Design the blade for a quadcopter's clockwise rotors, seen from above. Two blades make a rotor, and two such rotors fly on each aircraft, so we need 240,000 a year plus spares.

Each blade swings freely on a shoulder screw that stands 4 mm from the rotor's axis. The shoulder is 3 mm in diameter and 1.9 long; the head is 4.4 wide and 1.1 high. The blade rests on a flat post 6.4 mm across. The motor's top is 5.2 mm below that face, and the blade must pass over it when it swings back. The fuselage leaves room for a tip radius of 78 mm.

A rotor should lift 0.61 N at 6,000 rpm in hover and 1.3 N at 8,800 rpm. Blades strike grass and fingers, lie in hot cars, and are changed by the user. Both blades of a rotor must balance.

At 8,800 rpm the pull on the root outweighs the lift. A blade of some 1.4 g, centred 35 mm from the rotor's axis, pulls with 0.0014 × 0.035 × 921² = 42 N. On the 3 mm shoulder and a floor 1.7 mm thick that is 8 MPa. Nylon with 30 % glass carries this in the heat and keeps a thin blade stiff. Injection moulding from one tool keeps blades alike enough to balance.

The root is a boss 7.2 mm across with a 3.2 mm bore. The 1.7 mm floor under a 1.9 mm shoulder leaves 0.2 mm of end play, so tightening the screw doesn't clamp the blade. The head sits in a 5.3 mm cup.

The tip is 71.5 mm from the rotor's axis, clear of the fuselage. The chord is greatest, about 21 mm, near mid length, and the pitch falls from about 20° near the root to 12° outboard, as the air meets the tip faster. The trailing edge hangs about 3.5 mm below the post's face and clears the motor.

The anticlockwise rotors take this blade's mirror image on the same screws, and with the same marks on both a user would mix them up. A rotor with the wrong pair pushes down, and the aircraft tips over at take-off. So this blade carries a raised ring, 2.8 mm across and 0.25 high, and the mirrored blade has none. The arms' designer is asked for a like ring, of the same size, on top of the front left and rear right arms, just inboard of the motor: ringed blades go on ringed arms. One hazard stands: the screws still take either blade, so the user must heed the rings.

The part in build123d (millimetres):

```python
"""Blade A. A blade along +x that turns clockwise (-1) or anticlockwise (+1) seen from above.
The origin lies on the screw's axis, at the post's face; the rotor's axis is at x = -4."""

import math
from build123d import *

BLADE_BOSS, BLADE_CUP, BLADE_BORE, BLADE_MARK = (7.2, 3.5), (5.3, 1.7), 3.2, (8.5, -0.5, 2.8, 0.25)  # the raised ring: x, y, diameter, height
BLADE = [(1.5, -2.9, 2.2, 2.9, 1.1, 1.5), (6, -4.4, 2.7, 4.5, -0.8, 1.4), (13, -6.1, 2.9, 7.8, -2.3, 1.2), (22, -7.3, 2.8, 11.4, -2.9, 1.1), (32, -7.5, 2.2, 13, -3.1, 1),
         (43, -7, 1.2, 11.5, -2.9, 1), (54, -6, 0.5, 8.2, -2.4, 0.9), (61, -4.6, 0.1, 5.3, -2, 0.9), (65.5, -3.2, -0.3, 2.9, -1.6, 0.9), (67.5, -1.8, -0.7, 0.9, -1.3, 0.9)]
BLADE_EDGE, CAMBER = 0.7, 0.04


def post(x, y, z0, z1, d, draft=0.8, on=Plane.XY):
    """A drafted boss from its root z0 to its tip z1, or a cored hole from its mouth to its floor; d holds at z1."""
    foot = Plane(on.from_local_coords((x, y, z0)), z_dir=on.z_dir * math.copysign(1, z1 - z0))
    if not draft:
        return Solid.make_cylinder(d / 2, abs(z1 - z0), foot)
    return Solid.make_cone(d / 2 + abs(z1 - z0) * math.tan(math.radians(draft)), d / 2, abs(z1 - z0), foot)


def hole(x, y, z0, z1, d, on=Plane.XY):
    return post(x, y, z0, z1, d, 0, on)


def blade_section(row):
    """Leading edge, middle and trailing edge of the camber line."""
    x, y0, z0, y1, z1, _ = row
    return [Vector(x, y0, z0), Vector(x, (y0 + y1) / 2, (z0 + z1) / 2 + CAMBER * (y1 - y0)), Vector(x, y1, z1)]


spin = -1

wires = []
for row in BLADE:
    (lead, middle, trail), thick = blade_section(row), (BLADE_EDGE + 0.1, row[5], BLADE_EDGE)
    centres = [lead + Vector(0, thick[0] / 2), middle, trail - Vector(0, thick[2] / 2)]
    normal = Vector(1, 0, 0).cross(trail - lead).normalized()
    top, bottom = ([p + normal * (way * t / 2) for p, t in zip(centres, thick)] for way in (1, -1))
    wires.append(Wire([Edge.make_three_point_arc(*arc) for arc in (top, (top[2], trail, bottom[2]), bottom[::-1], (bottom[0], lead, top[0]))]))
wing, (x, y, d, high) = Solid.make_loft(wires), BLADE_MARK
with BuildPart() as part:
    Cylinder(BLADE_BOSS[0] / 2, BLADE_BOSS[1], align=(Align.CENTER, Align.CENTER, Align.MIN))
    chamfer(part.edges().filter_by(GeomType.CIRCLE).sort_by(Axis.Z)[-1], 0.25)
    # Only the clockwise blade has the ring, which tells the two hands apart
    add([wing, wing.moved(Pos(0, 0, high)) & hole(x, y, -2, 5, d).cut(hole(x, y, -2, 5, d / 2))] if spin < 0 else [wing])
    with Locations((0, 0, BLADE_BOSS[1])):
        CounterBoreHole(BLADE_BORE / 2, BLADE_CUP[0] / 2, BLADE_BOSS[1] - BLADE_CUP[1], BLADE_BOSS[1] + 0.1)

result = part.part if spin < 0 else part.part.mirror(Plane.XZ)
```
